- Keeps a roller arm's pivot pin in a pallet truck's fork: the pin must neither slide out nor turn.
- Datum: the pin's axis where it leaves the fork's flat side; y toward the fork's heel.
- The pin is 25 mm and stands 7 mm out of the side. It has a cross slot 4.3 mm wide, beginning at the fork's face, whose flat floor lies 8.5 mm from the axis on the +y side.
- The fork's side is 12 mm thick and takes two M6 threads, at y 36 and 56.
- The pin's seats carry the arm's load; what is left is side thrust, and the friction that tries to turn the pin.
- It must come off from the side with a hand tool.
- Near the floor, in dust. 300 a year.

One flat plate can do both jobs if its straight edge lies in the pin's slot. The slot's walls then stop the pin from sliding, and its flat floor stops it from turning.

The plate is 4 mm thick in a 4.3 mm slot. Its edge lies 8.7 mm from the axis, 0.2 mm off the flat, so it slips in without fitting and still allows hardly any turn. It reaches 3.8 mm into the pin. At 26 mm wide it bears along the whole flat.

Two 6.6 mm holes for M6 screws, 20 mm apart, keep the plate itself from swinging when the pin pushes on one end of its edge. The blank is 57.3 mm long, with 2 mm corners. S235 cut by laser is enough, since the pin's seats carry the real load.

CAD program (CadQuery, mm):

```python
"""Pin keeper. Drawn in the truck's frame: the pin's axis lies at y = 1460, z = 110, and y runs toward the fork's tip, against the brief's y."""

import cadquery as cq

LIFT = 80
CLEAR = {3: 3.4, 4: 4.5, 5: 5.5, 6: 6.6, 8: 9, 10: 11, 12: 13.5, 16: 17.5}
FORK_LOW = 85
FORK_TOP = FORK_LOW + LIFT
ARM_PIVOT = (1460, FORK_TOP - 55)
KEEPER_T, KEEPER_EDGE, KEEPER_SCREWS = 4, 8.5, [(ARM_PIVOT[0] - v, ARM_PIVOT[1]) for v in (36, 56)]

y, z = ARM_PIVOT
y0, y1 = KEEPER_SCREWS[1][0] - 10, y - KEEPER_EDGE - 0.2

screw_holes = cq.Workplane("YZ").pushPoints(KEEPER_SCREWS).circle(CLEAR[6] / 2).extrude(KEEPER_T)

keeper = (  # on the fork's inner side
    cq.Workplane("YZ")
    .moveTo((y0 + y1) / 2, z)
    .rect(y1 - y0, 26)
    .extrude(KEEPER_T)
    .edges("|X")
    .fillet(2)
    .cut(screw_holes)
)

result = keeper
```
